This ring joins a robot's forearm to the reducer that rolls it, and turns with both. Stations run forward from the reducer's output face.

Behind: the output is 85 mm across, with twelve M5 threads on a 76 mm circle. The reducer's fixed case is 115 mm across up to −10 mm. Its screw heads, on a 106 mm circle, reach −5 mm. The fixed neck, 126 mm across, ends at −34 mm.

Ahead: the forearm's face lies at +12 mm. It has a 66 mm centring bore, free up to a bearing seat at +16.5 mm, six M6 screws on a 98 mm circle and a 5 mm dowel on the same circle, midway between two screws. A 17 mm shaft turns on the axis and needs a 17 × 30 × 7 mm lip seal that keeps grease on the reducer's side.

The peak load is 440 N m of tilt with 127 N m of torque. Spatter and dust must not reach the gap round the case. A 2 mm blade laid across neck and ring, opposite the dowel, marks zero. It rests in a notch of the neck whose floor lies 63 mm from the axis. 1,000 a year.

Two bolt circles, two centrings and a seal all share one axis, so the ring is turned from C45 steel, with the reducer's seat, the rim and the 24 mm bore cut in one chucking. The pilot and the seal bore face the other way, and are cut in a second one, with the rim held in soft jaws bored to suit. Steel also gives strong threads for a joint that is opened in service.

A skirt 4 mm thick reaches back over the case to within 1 mm of the neck and shields the gap. The 1 mm slit that is left would still let in dust and fine spatter, so a strip of wool felt 2 mm thick and 10 mm wide is glued round the skirt's bore at its rear edge, with its ends butted. Squeezed to 1.5 mm, it rubs on the case all round and closes the gap, and wool doesn't melt where a spark lands. The skirt's 118 mm bore clears the case by 1.5 mm, and its floor clears the screw heads by 2 mm.

The reducer screws sit 5.5 mm deep in counterbores, so their heads stay below the forearm's face. Tilt adds 4 × 440 / (12 × 0.076) = 1.9 kN to the most loaded one, well within an M5 of class 12.9. The six M6 threads run through the full 15 mm of metal.

In front, a 66 mm pilot centres the forearm, and a reamed hole takes the dowel. The pilot has only 0.04 mm of play, so a round dowel beside it could bind. The dowel is therefore a hardened diamond pin, relieved toward the axis, which only sets the angle. Its shank is pressed 7 mm into the ring, and its head is 5 mm long and 0.02 mm under size. The 30 mm seal bore sits inside that pilot. The rim is 126 mm across, flush with the neck, and has a notch 1 mm deep for the blade. Its floor lies 1 mm lower than that of the neck's notch, so a straight blade lying flat would pass over it. The blade is therefore made with a step of 1 mm, down where it meets the ring, and lies in both notches.

CAD program (CadQuery, mm):

```python
"""Roll ring. z runs forward along the axis, and the reducer's output face lies at z = 189."""

import math
import cadquery as cq

CLEAR = {3: 3.4, 4: 4.5, 5: 5.5, 6: 6.6, 8: 9, 10: 11}
POINT = 140  # angle of a drill's point
FIT = 0.04  # clearance of a pilot or a slip fit, taken off the shaft
LEAD_IN = 0.5  # how far cutters run past the metal

NECK_D = 126
NECK_FACE = 155
ROOT_FACE, ROOT_PILOT = 201, 66
REAR_TUBE_SEAL = (17, 30, 7)
ROOT_CIRCLE = 98
EDGE = 0.5

rear, front = NECK_FACE + 1, 205
neck_r, pilot_r, seal_r = NECK_D / 2, (ROOT_PILOT - FIT) / 2, REAR_TUBE_SEAL[1] / 2

# A felt strip, 2 thick and 10 wide, is glued into the skirt's bore at its rear edge
outside = [
    (neck_r - EDGE, rear),
    (neck_r, rear + EDGE),
    (neck_r, ROOT_FACE - EDGE),
    (neck_r - EDGE, ROOT_FACE),
    (pilot_r, ROOT_FACE),
    (pilot_r, front - EDGE),
    (pilot_r - EDGE, front),
]
inside = [
    (59 + EDGE, rear),
    (59, rear + EDGE),
    (59, 186),
    (42.5 + EDGE, 186),
    (42.5, 186 + EDGE),
    (42.5, 189),
    (12 + EDGE, 189),
    (12, 189 + EDGE),
    (12, 196 - EDGE),
    (12 + EDGE, 196),
    (seal_r, 196),
    (seal_r, front - EDGE),
    (seal_r + EDGE, front),
]

piece = (
    cq.Workplane("XZ")
    .polyline(outside + inside[::-1])
    .close()
    .revolve(360, (0, 0, 0), (0, 1, 0))
)

# Screw holes with flat seats, then the holes on the root circle
piece = (
    piece.copyWorkplane(cq.Workplane("XY", origin=(0, 0, ROOT_FACE)))
    .polarArray(76 / 2, 15, 360, 12)
    .cboreHole(CLEAR[5], 9, 5.5)
    .copyWorkplane(cq.Workplane("XY", origin=(0, 0, ROOT_FACE)))
    .polarArray(ROOT_CIRCLE / 2, 30, 360, 6)
    .hole(6)
)

# The ring's hole takes the shank of a diamond pin, whose head is relieved toward the axis
dowel_r, core_r = 5 / 2, 4.8 / 2
reamed, drilled = 7, 8
tip = drilled + core_r / math.tan(math.radians(POINT / 2))
ring_dowel = (
    cq.Workplane("XZ", origin=(ROOT_CIRCLE / 2, 0, ROOT_FACE))
    .polyline([
        (0, LEAD_IN),
        (dowel_r, LEAD_IN),
        (dowel_r, -reamed),
        (core_r, -reamed),
        (core_r, -drilled),
        (0, -tip),
    ])
    .close()
    .revolve(360, (0, 0, 0), (0, 1, 0))
)

# 1 below the floor of the neck's notch: the blade is stepped
ring_notch = (
    cq.Workplane(cq.Plane(origin=(1 - neck_r, 0, NECK_FACE + 7), xDir=(0, 0, 1), normal=(-1, 0, 0)))
    .slot2D(16, 2)
    .extrude(1 + LEAD_IN)
)

result = piece.cut(ring_dowel).cut(ring_notch)
```
